- Right sole of a walking toy, with its turning drive. Datum: the floor under the middle ankle pin, midway along it; x left, y rearward, z from the floor.
- Foot shell: 71 × 132 mm, from y = −76 to 56, rim at z = 5; its ribs at x = ±7.6 enter the axle slots from above, down to z = 9.85; screws from below at (±12, −60), (±23, 24).
- Ankle: three 4 mm pins, z = 32, y = 0 and ±14, fixed here; hubs 20 mm long between.
- Two wheel sets, fitted whole: y = ±43, z = 8, 3.5 mm axle; 16 × 6 mm rollers at x = ±12, 12 × 4 mm ratchet between. Leaf pawls screw down at z = 12.4, 14 mm ahead.
- Gearmotor: 12 × 10 × 24 mm, axis z = 11.5, face x = −11.2. Clamp at z = 16.5, screws (−4.5, ±10).
- Its wheel, fitted first, sweeps 16 mm radius at x = −19 to −25; parked, it reaches down 9 mm. A cam, 7.5 mm radius, is inboard.
- Switch: screwed at (−16.1, −27), z = 13.
- Three 1 mm leads pass (18, 13).
- Load: 9.6 N on any axle or the wheel.
- 100,000 yearly.

Everything that bears on the floor meets here, so one ABS moulding holds it all in line. The floor is 2 mm thick inside its rim, with upright plates, 2.2 mm at their tops, for ankle and axles, tied by ribs.

The axle slots are open at the top, so a pressed-up wheel set drops in whole. The toy's weight pushes the axles up, so the foot shell's ribs close the slots over them. The ankle holes are 3.94 mm, a tight fit for the pins. They lie across the mould, so a slide from each side cores them, along with the motor's window.

That window is the main trick. The motor comes in sideways with its wheel already on, and the wheel has to pass the sole's lip at z = 6.1. The window is 4 mm taller than the motor plus a little play. Raised that far, the parked wheel clears the lip by 0.4 mm, then drops into its own opening. That opening's sides also keep the wheel on its shaft.

The clamp's posts end 0.2 mm low, so the clamp bears on the motor. Ribs behind pawls and switch stop them turning on their single screws. A small fork holds the leads.

CAD program (FreeCAD, mm):

```python
"""Drive sole. The gearmotor lies in the windows of both ankle cheeks; the wheel's own window keeps it on the shaft."""

import math
import FreeCAD as App
import Part
from FreeCAD import Vector


def rect(u0, u1, v0, v1, r=0):
    return [(u0, v0, r), (u1, v0, r), (u1, v1, r), (u0, v1, r)]


def flipped(outline):
    return [(-p[0], *p[1:]) for p in reversed(outline)]


def whole(half):
    """A symmetric outline from its half at u > 0."""
    return [*half, *flipped(half)]


WALL = 2
RIB = 1.4
PIN_DRAFT = 0.6  # degrees, on bosses, ribs and bores
ROOT_R = 0.5
PLAY = 0.2  # between mouldings that move
RUN = 0.15  # running bores over steel pins
ABS_FIT = 0.985  # a tight hole's share of its pin's size; a hole 0.08 under so thin a pin would crack the ABS
FAR = 70  # longer than any boss
SCREW_L = 8
PILOT_D, POST_D, CLEAR_D = 2.1, 5.4, 2.9
WELL_D, WELL_BOSS_D, WELL_FLOOR, SOCKET = 5.6, 8.4, 1.8, 1.5  # the post's tip enters a socket in the well's end
ANKLE_Z = 32
LINK_Y = 14  # a levelling link stands this far behind the lever, and one as far ahead
LINKS = (LINK_Y, -LINK_Y)
ANKLE_PIN_D = 4
ANKLE_HUB_L = 20
WIRE_SLOT = 1.1
SOLE_Z = (2.5, 5)
FOOT = (-35.5, 35.5, -76, 56, (4.5, 2.5))
FOOT_WIDEST = -12
SOLE_SCREWS = [((s * x, y), 5.6, 1) for s in (-1, 1) for x, y in ((12, -60), (23, 24))]
CHEEK_T, TIE_Y, TIE_Z = 2.2, 16.5, 19  # the sole's bearing plates, and the ribs between those of the ankle
AXLE_Y = (-43, 43)
AXLE_D = 3.5
ROLLER_D = 16
ROLLER_W = 6
ROLLER_X = 12
RATCHET_D, RATCHET_W, RATCHET_TEETH, RATCHET_DEPTH = 12, 4, 26, 0.7
AXLE_Z, AXLE_SHOULDER = ROLLER_D / 2, ROLLER_X - ROLLER_W / 2
AXLE_CHEEK_X, AXLE_CHEEK_TOP = AXLE_SHOULDER - 2 * RUN - CHEEK_T / 2, AXLE_Z + 4.2
PAWL_T = 0.15
PAWL_TAIL = 4
PAWL_REACH = 14
PAWL_PRESS = 0.3
CATCH_UP = (RATCHET_D / 2 - RATCHET_DEPTH) * math.cos(math.radians(2 * 360 / RATCHET_TEETH))  # the root of the second tooth behind the top
PAWL_Z = AXLE_Z + CATCH_UP - PAWL_PRESS
PAWL_SCREWS = [((0, y - PAWL_REACH), PAWL_Z + PAWL_T, -1) for y in AXLE_Y]
TURN_Z, TURN_FACE_X = 11.5, -11.2
TURN_R, TURN_ECCENTRIC = 12.5, 3.5  # over the tyre
TURN_CAM, TURN_TREAD = (2, 7.8), (8.7, 13.8)  # from the gearmotor's face
N20_W = 12
N20_H = 10
TURN_DROP = 4
CLAMP_X = -4.5
CLAMP_Z = TURN_Z + N20_H / 2
CLAMP_SPAN = 20
CLAMP_SCREWS = [((CLAMP_X, s * CLAMP_SPAN / 2), CLAMP_Z + WALL, -1) for s in (-1, 1)]
SOLE_CLIP = (18, 13)  # a fork that takes the pull of the leads off their tags
PARK_TAIL = 3.5
PARK_FOOT = 2
PARK_X, PARK_Y, PARK_Z = TURN_FACE_X - sum(TURN_CAM) / 2, -27, 13
PARK_SCREW = ((PARK_X, PARK_Y), PARK_Z + PARK_FOOT, -1)


def spot(axis, u, v, h):
    """The point at h along an axis; u and v are the two other coordinates in their order."""
    return Vector(h, u, v) if axis == "X" else Vector(u, v, h)


def prism(axis, outline, h0, h1):
    """An outline of (u, v, corner radius) at h0, extruded to h1."""
    points = [spot(axis, p[0], p[1], h0) for p in outline]
    ends, edges = [], []
    for a, p, b, o in zip(points[-1:] + points, points, points[1:] + points[:1], outline):
        r = o[2] if len(o) > 2 else 0
        if not r:
            ends.append([p])
            continue
        back, on = (a - p).normalize(), (b - p).normalize()
        half = back.getAngle(on) / 2
        ends.append([p + back * (r / math.tan(half)),
                     p + (back + on).normalize() * (r / math.sin(half) - r),
                     p + on * (r / math.tan(half))])
    for this, following in zip(ends, ends[1:] + ends[:1]):
        if len(this) > 1:
            edges.append(Part.Arc(*this).toShape())
        if (this[-1] - following[0]).Length > 1e-5:
            edges.append(Part.LineSegment(this[-1], following[0]).toShape())
    return Part.Face(Part.Wire(edges)).extrude(spot(axis, 0, 0, h1 - h0))


def drafted(x0, x1, y0, y1, z0, z1, draft=-PIN_DRAFT):
    """A block with its rectangle at z0, narrowing by the draft toward z1."""
    by = abs(z1 - z0) * math.tan(math.radians(draft))
    near = [Vector(x, y, z0) for x, y, _ in rect(x0, x1, y0, y1)]
    far = [Vector(x, y, z1) for x, y, _ in rect(x0 + by, x1 - by, y0 + by, y1 - by)]
    flanks = [[near[k - 1], near[k], far[k], far[k - 1]] for k in range(4)]
    faces = [Part.Face(Part.makePolygon(points + points[:1])) for points in (near, far, *flanks)]
    return Part.Solid(Part.Shell(faces))


def turned(at, profile):
    """A closed profile of (radius, z), revolved about the upright axis through at."""
    points = [Vector(at[0] + r, at[1], z) for r, z in profile]
    flat = Part.Face(Part.makePolygon(points + points[:1]))
    return flat.revolve(Vector(at[0], at[1], 0), Vector(0, 0, 1), 360)


def taper(length):
    return abs(length) * math.tan(math.radians(PIN_DRAFT))


def post(at, root, tip, d):
    """A round boss: d across at its tip, and wider toward its root."""
    return Part.makeCone(d / 2 + taper(tip - root), d / 2, abs(tip - root),
                         Vector(at[0], at[1], root), Vector(0, 0, math.copysign(1, tip - root)))


def on_level(part, level):
    """The edges that lie in a level plane."""
    return [e for e in part.Edges
            if abs(e.CenterOfMass.z - level) < 1e-3 and all(abs(v.Z - level) < 1e-3 for v in e.Vertexes)]


def well_boss(screw, length=FAR):
    at, seat, way = screw
    return post(at, seat - way * length, seat + way * (WELL_FLOOR + SOCKET), WELL_BOSS_D)


def well(screw):
    """The sunk seat, the hole for the shank and the socket for the post."""
    at, seat, way = screw
    mouth = WELL_D / 2 + taper(FAR)
    profile = [(0, -FAR), (mouth, -FAR), (WELL_D / 2, 0), (CLEAR_D / 2, 0), (CLEAR_D / 2, WELL_FLOOR), (WELL_D / 2, WELL_FLOOR),
               (WELL_D / 2 + 0.1, WELL_FLOOR + SOCKET + 0.1), (0, WELL_FLOOR + SOCKET + 0.1)]
    return turned(at, [(r, seat + way * h) for r, h in profile])


def screw_post(screw, length=FAR, grip=WELL_FLOOR):
    at, seat, way = screw
    return post(at, seat + way * (grip + length), seat + way * grip, POST_D)


def pilot(screw, depth=7.5, grip=WELL_FLOOR):
    at, seat, way = screw
    profile = [(0, -0.05), (PILOT_D / 2 + 0.3, -0.05), (PILOT_D / 2 + taper(3), 0.4),
               (PILOT_D / 2 + taper(3) - taper(depth), depth), (0, depth)]
    return turned(at, [(r, seat + way * (grip + h)) for r, h in profile])


def spline(points, start, end):
    """A smooth cubic curve through points at the parameters 0, 1, 2..., with its end derivatives given."""
    last = len(points) - 1
    slopes = [start] + [(points[k + 1] - points[k - 1]) * 0.5 for k in range(1, last)] + [end]
    for _ in range(40):  # settles to equal curvature on both sides of each point
        for k in range(1, last):
            slopes[k] = ((points[k + 1] - points[k - 1]) * 3 - slopes[k - 1] - slopes[k + 1]) * 0.25
    poles = [points[0], points[0] + start * (1 / 3)]
    for k in range(1, last):
        poles.append(points[k] * 2 - points[k + 1] + (slopes[k] * 2 + slopes[k + 1]) * (1 / 3))
    poles += [points[last] - end * (1 / 3), points[last]]
    curve = Part.BSplineCurve()
    curve.buildFromPolesMultsKnots(poles, [4] + [1] * (last - 1) + [4], [float(k) for k in range(last + 1)], False, 3)
    return curve.toShape()


def section(z, x0, x1, y0, y1, n, mid):
    """The level outline at z: x0 to x1 wide at mid, y0 to y1 long. n: 2 an ellipse, 3 full, 6 nearly square."""
    x, half, edges = (x0 + x1) / 2, (x1 - x0) / 2, []
    for high, power in zip((y1 - mid, y0 - mid), n):
        fine = []
        for k in range(201):
            t = k * math.pi / 200
            rise = abs(math.sin(t)) ** (2 / power) if 0 < k < 200 else 0
            fine.append(Vector(x + half * math.copysign(abs(math.cos(t)) ** (2 / power), math.cos(t)), mid + high * rise, z))
        run = [0]
        for a, b in zip(fine, fine[1:]):
            run.append(run[-1] + (b - a).Length)
        step = run[-1] / 12
        points = [fine[0]]
        for k in range(1, 12):
            s = k * step
            i = sum(r <= s for r in run) - 1
            points.append(fine[i] + (fine[i + 1] - fine[i]) * ((s - run[i]) / (run[i + 1] - run[i])))
        points.append(fine[-1])
        way = Vector(0, math.copysign(step, high), 0)
        edges.append(spline(points, way, way * -1))
    return Part.Wire(edges)


def both_sides(outline):
    return [outline, flipped(outline)]


def wire_fork(at, root, tip):
    """Two blades with a slot for leads between them; the slot lies across x."""
    u, v = at
    return [drafted(u + s * (WIRE_SLOT + RIB) / 2 - RIB / 2, u + s * (WIRE_SLOT + RIB) / 2 + RIB / 2, v - 2, v + 2, root, tip, PIN_DRAFT)
            for s in (-1, 1)]


def sole_plate(by, z0, z1):
    x0, x1, y0, y1, n = FOOT
    return Part.Face(section(z0, x0 + by, x1 - by, y0 + by, y1 - by, n, FOOT_WIDEST)).extrude(Vector(0, 0, z1 - z0))


def sole_cores(x0, x1):
    """The tight holes for the knurled ankle pins, and the window under them."""
    half = N20_W / 2 + 0.1
    pins = [Part.makeCylinder(ANKLE_PIN_D * ABS_FIT / 2, x1 - x0, Vector(x0, y, ANKLE_Z), Vector(1, 0, 0)) for y in (0, *LINKS)]
    return pins + [prism("X", rect(-half, half, CLAMP_Z - N20_H, CLAMP_Z + TURN_DROP + 0.3), x0, x1)]


def axle_slot(y):
    """Open at the top, with a lead-in, so that a whole wheel set drops in."""
    r = (AXLE_D + PLAY) / 2
    side = [(r, AXLE_Z - r, r - 0.01), (r + 0.04, AXLE_CHEEK_TOP - 0.8), (r + 0.8, AXLE_CHEEK_TOP + 0.5)]
    return prism("X", [(y + u, *rest) for u, *rest in whole(side)], -ROLLER_X, ROLLER_X)


def cheek(x, outline):
    """An upright plate of the sole: its outline seen along X, thinning upward."""
    top = max(p[1] for p in outline)
    return prism("X", outline, x - 5, x + 5).common(drafted(x - CHEEK_T / 2, x + CHEEK_T / 2, -80, 60, top + 1, SOLE_Z[0]))


def seat_for(screw, grip, tail):
    """A post on the sole, with a rib behind the tail of what it carries, to keep that from turning."""
    (x, y), seat, _ = screw
    top, root, back = seat - grip, SOLE_Z[0] + 1, y - tail - PLAY / 2
    return [screw_post(screw, top - root, grip),
            drafted(x - 1.5, x + 1.5, back - RIB, back, top + 1, root),
            drafted(x - RIB / 2, x + RIB / 2, back - 1, y, top - 0.5, root)]


low, top = SOLE_Z
ankle_x = ANKLE_HUB_L / 2 + PLAY + CHEEK_T / 2

sole = sole_plate(0, low, top).fuse(sole_plate(WALL + PLAY, top, top + 1.1)).removeSplitter()
sole = sole.cut(sole_plate(WALL + PLAY + 1.2, top - 0.5, top + 2)).removeSplitter()
for s in (-1, 1):
    x = s * AXLE_CHEEK_X
    sole = sole.fuse([cheek(x, [(y - 7, low + 1), (y + 7, low + 1), (y + 4.5, AXLE_CHEEK_TOP, 1), (y - 4.5, AXLE_CHEEK_TOP, 1)]) for y in AXLE_Y]).removeSplitter()
    sole = sole.fuse(cheek(s * ankle_x, whole([(LINK_Y + 6, low + 1), (LINK_Y + 5, ANKLE_Z + 5, 4)]))).removeSplitter()
    sole = sole.fuse(drafted(x - RIB / 2, x + RIB / 2, TIE_Y, AXLE_Y[1] - 4, AXLE_Z + 1, low + 1)).removeSplitter()  # stiffens the heel
    sole = sole.fuse(drafted(-ankle_x, ankle_x, s * TIE_Y - RIB / 2, s * TIE_Y + RIB / 2, TIE_Z, low + 1)).removeSplitter()
sole = sole.fuse([well_boss(s, s[1] - low - 1) for s in SOLE_SCREWS]).removeSplitter()
sole = sole.makeFillet(ROOT_R, on_level(sole, top - 0.5))
for screw in PAWL_SCREWS:
    sole = sole.fuse(seat_for(screw, PAWL_T, PAWL_TAIL)).removeSplitter()
windows = [rect(AXLE_SHOULDER - 0.15, ROLLER_X + ROLLER_W / 2 + 0.8, y - AXLE_Z - 0.4, y + AXLE_Z + 0.4) for y in AXLE_Y]
sole = sole.cut([prism("Z", o, low - 1, top + 2) for window in windows for o in both_sides(window)])
sole = sole.cut([prism("Z", rect(-RATCHET_W / 2 - 1, RATCHET_W / 2 + 1, y - 6, y + 6, 1), low - 1, top + 2) for y in AXLE_Y])
sole = sole.cut([well(s) for s in SOLE_SCREWS] + [pilot(s, SCREW_L + 0.5, PAWL_T) for s in PAWL_SCREWS])
sole = sole.cut([axle_slot(y) for y in AXLE_Y] + sole_cores(-ankle_x - 2, ankle_x + 2)).removeSplitter()

outer = TURN_FACE_X - TURN_TREAD[1] - 0.8
swept = math.sqrt((TURN_R + TURN_ECCENTRIC) ** 2 - (TURN_Z - top) ** 2) + 0.8
sole = sole.fuse([screw_post(s, CLAMP_Z - PLAY - low - 1, WALL + PLAY) for s in CLAMP_SCREWS]).removeSplitter()
sole = sole.fuse(seat_for(PARK_SCREW, PARK_FOOT, PARK_TAIL) + wire_fork(SOLE_CLIP, low + 1, top + 6)).removeSplitter()
sole = sole.cut([pilot(s, CLAMP_Z - top, WALL + PLAY) for s in CLAMP_SCREWS] + [pilot(PARK_SCREW, PARK_Z - top, PARK_FOOT)])
windows = [rect(outer, TURN_FACE_X - TURN_CAM[1] + 0.5, -swept, swept, 0.5),
           rect(outer + 2, TURN_FACE_X - TURN_CAM[0] + 0.3, -4.5, 4.5, 0.5)]
sole = sole.cut([prism("Z", o, low - 1, top + 2) for o in windows]).removeSplitter()

result = sole
Part.show(result)
```
